In a toy car's gearbox, a single-start PA6 worm of module 0.5 and 5.5 mm pitch diameter turns an upright shaft 30 times slower, with the two axes 10.25 mm apart. Heights count from the worm's axis: the gear sits on a 2 mm steel shaft end, knurled to 2.15 mm, above a 3 mm shoulder at -2.5, and the bearing below ends at -2.8 while the deck above starts at 3.6. It passes 4.7 N·mm at the motor's rated load and 200 rpm, and 19 N·mm when the motor stalls, with a dab of grease, and 50,000 are needed each year at toy prices.

Thirty teeth of module 0.5 give the ratio and a 15 mm pitch circle, which with the worm's 5.5 mm makes the 10.25 mm centre distance.

The teeth are straight. A true worm wheel has curved, slanted teeth that a simple mould can't release. Straight ones touch the worm only near one point, which costs efficiency, but the load is small: 19/7.5 = 2.5 N at stall. If only 1 mm of the 3 mm width carries it, the tooth root sees about 14 MPa.

Acetal slides well on the PA6 worm and moulds accurately. The web is 1.4 mm thick between a toothed rim and a 5 mm hub, so no section is heavy enough to pull the teeth out of round.

The hub runs from -2.5 to 2.6. Its lower end is pressed down to the shaft's shoulder, which sets the height and keeps it 0.3 mm off the bearing; 1 mm stays free under the deck. The 1.95 mm bore that grips the knurl is 5.1 mm long.

CAD program (CadQuery, mm):

```python
"""Worm wheel. Straight teeth, about the worm's level at z = 0."""

from math import acos, cos, pi, radians, sin, tan
import cadquery as cq

DRAFT = 1.0
PRESS_D = 1.95  # in the tough plastics, on a 2 mm rod whose knurl stands out to 2.15
LEAD_IN = 0.3
MODULE, PRESSURE_ANGLE, BACKLASH = 0.5, 20, 0.07
WORM_WHEEL_TEETH, WORM_WHEEL_W, WORM_WHEEL_WEB, WORM_WHEEL_RIM_D = 30, 3, 1.4, 11.2
HUB_D = 5
MOTOR_FLATS = 15
WALL = 1.1
FLOOR_T = 1.2
DECK_Z = 13.4
MOTOR_Z = FLOOR_T + MOTOR_FLATS / 2
SHAFT_BOSS_Z = 5.9
END_PLAY, DECK_GAP = 0.3, 1  # under the worm wheel's hub, set by the shaft's shoulders, and over it
WORM_WHEEL_HUB = (SHAFT_BOSS_Z + END_PLAY - MOTOR_Z, DECK_Z - WALL - DECK_GAP - MOTOR_Z)


def drafted(d, z0, z1, draft=DRAFT):
    """A round prism that has the diameter at z0 and narrows by the draft toward z1, which may lie above or below."""
    plane = cq.Plane(origin=(0, 0, z0), xDir=(1, 0, 0), normal=(0, 0, 1 if z1 > z0 else -1))
    return cq.Workplane(plane).circle(d / 2).extrude(abs(z1 - z0), taper=draft)


def turned(profile):
    """A solid about z from (r, z)."""
    return cq.Workplane("XZ").polyline(profile).close().revolve(360, (0, 0), (0, 1))


def plain_bore(d, mouth, end):
    """A hole with a lead-in at its mouth only."""
    r, inward = d / 2, LEAD_IN if end > mouth else -LEAD_IN
    return turned([(0, mouth), (r + LEAD_IN, mouth), (r, mouth + inward), (r, end), (0, end)])


def spur_outline(teeth, dedendum=1.25 * MODULE):
    """Involute teeth, with a tooth on +x."""
    pitch_r = MODULE * teeth / 2
    base_r, tip_r, root_r = pitch_r * cos(radians(PRESSURE_ANGLE)), pitch_r + MODULE, pitch_r - dedendum
    start_r = max(base_r, root_r)

    def involute(r):
        return tan(acos(base_r / r)) - acos(base_r / r)

    def flank(r, tooth, side):
        half = (pi * MODULE / 2 - BACKLASH) / (2 * pitch_r) + involute(pitch_r) - involute(max(r, base_r))
        angle = 2 * pi * tooth / teeth + side * half
        return r * cos(angle), r * sin(angle)

    radii = [start_r + (tip_r - start_r) * (n / 5) ** 2 for n in range(6)]
    outline = cq.Workplane("XY").moveTo(*flank(root_r, 0, -1))
    for k in range(teeth):
        if k > 0:
            outline = outline.lineTo(*flank(root_r, k, -1))
        rising = [flank(r, k, -1) for r in radii]
        falling = [flank(r, k, 1) for r in reversed(radii)]
        outline = (
            outline.lineTo(*rising[0])
            .spline(rising[1:], includeCurrent=True)
            .lineTo(*falling[0])
            .spline(falling[1:], includeCurrent=True)
            .lineTo(*flank(root_r, k, 1))
        )
    return outline.close()


wheel = spur_outline(WORM_WHEEL_TEETH).extrude(WORM_WHEEL_W / 2, both=True)
for side, hub in zip((-1, 1), WORM_WHEEL_HUB):
    wheel = wheel.cut(drafted(WORM_WHEEL_RIM_D, side * WORM_WHEEL_W / 2, side * WORM_WHEEL_WEB / 2, 5))
    wheel = wheel.union(drafted(HUB_D, side * WORM_WHEEL_WEB / 2, hub))
wheel = wheel.cut(plain_bore(PRESS_D, *WORM_WHEEL_HUB))

result = wheel
```
